Under a steel shell, a hydraulic lift raises a roller on which the shell can still be turned. One bearing sits in each end of that roller.

- Roller: 220 mm wide, bored 70 mm right through.
- Axle: 59.8 mm in diameter; it does not turn.
- The end plates that hold the axle stand 230 mm apart, with the roller midway.
- Load on each bearing: 98 kN working, 123 kN at relief pressure. Some end thrust comes with it.
- Speed below 5 rpm, seldom and briefly.
- Grease leaves the axle through a cross hole 25 mm inside each end of the roller.
- Grinding dust is present. Eight a year.

High load and very low speed favour a plain bearing. Only 5 mm lies between axle and roller; needle rollers would fit there, but they need hardened, ground tracks and seals that keep out the grinding dust. The bush is turned from phosphor bronze tube.

It reaches 60 mm into the roller. At relief pressure that gives 123,000 / (59.8 × 60) = 34 MPa, acceptable for greased bronze that barely turns. The length also covers the grease hole, 25 mm in.

The outside is 70.06 mm, a press fit in the 70 mm bore. The inside is 59.96, which leaves 0.16 mm on the axle, and still about 0.1 if pressing closes it by the whole interference.

A flange 90 mm across and 4 mm thick takes the end thrust, so the roller never rubs on the end plates. With one at each end, 1 mm of play remains on either side.

The model, in CadQuery:

```python
"""Lift bush."""

import cadquery as cq

PRESS_FIT = 0.06
LIFT_AXLE_D = 60
LIFT_AXLE_PLAY = 0.2
LIFT_BUSH = (70, 60)
LIFT_BUSH_FLANGE = (90, 4)


def turned(*corners):
    """Corners (radius, z), revolved about Z."""
    return cq.Workplane("XZ").polyline(corners).close().revolve(360, (0, 0), (0, 1))


journal = LIFT_AXLE_D - LIFT_AXLE_PLAY
size = LIFT_BUSH
collar = LIFT_BUSH_FLANGE

bore, radius, low, flange, top = journal / 2 + 0.08, (size[0] + PRESS_FIT) / 2, -size[1], collar[0] / 2, collar[1]

result = turned((bore + 0.5, low), (radius - 1, low), (radius, low + 1), (radius, 0), (flange, 0), (flange, top), (bore + 0.5, top), (bore, top - 0.5),
                (bore, low + 0.5))
```
